A robot's control cabinet of 2 mm sheet steel, about 130 kg and 600 mm wide, rests on two iron feet and has to be kept from sliding off them as the robot shakes, which puts about 650 N sideways on each fixing. From the cabinet's lower side edge, the foot's top is level with the cabinet's underside and has two M8 threads 32 mm out and 44 mm apart along the side. The cabinet slides in from behind and must come out again for service; 2,000 fixings a year, indoors.

The cabinet's weight already stands on the feet, so the fixing only has to hold it in place. A plain angle does that: 3 mm sheet, laser-cut with its holes and bent once.

The upright leg is 90 mm high and 80 mm long. It is welded flat to the cabinet's side and spreads the push over a good length of the thinner wall. The foot reaches 50 mm out, which leaves 18 mm of metal beyond the hole centres.

Two 9 mm holes take M8 screws from above, with some play to find the threads after the cabinet has been pushed in. Undo the screws and it slides out again.

The bracket is small enough to tumble, which breaks all its edges. It is coated together with the cabinet after welding.

The part in CadQuery (millimetres):

```python
"""Cabinet bracket."""

import cadquery as cq

CLEARANCE = {3: 3.4, 4: 4.5, 5: 5.5, 6: 6.6, 8: 9, 10: 11, 12: 13.5, 16: 17.5, 20: 22}  # ISO 273 medium
BRACKET, BRACKET_T = (80, 50, 90), 3  # long, foot, high
LEDGE_SCREWS = [(-22, 32), (22, 32)]  # M8

length, foot, high = BRACKET
bend = 2 * BRACKET_T  # outside radius, for an inside radius of one thickness

bracket = (
    cq.Workplane("YZ")
    .moveTo(0, high)
    .lineTo(0, bend)
    .tangentArcPoint((bend, 0), relative=False)
    .lineTo(foot, 0)
    .lineTo(foot, BRACKET_T)
    .lineTo(bend, BRACKET_T)
    .tangentArcPoint((BRACKET_T, bend), relative=False)
    .lineTo(BRACKET_T, high)
    .close()
    .extrude(length / 2, both=True)
)

# Clearance holes
holes = cq.Workplane("XY").pushPoints(LEDGE_SCREWS).circle(CLEARANCE[8] / 2).extrude(BRACKET_T)

result = bracket.cut(holes)
```
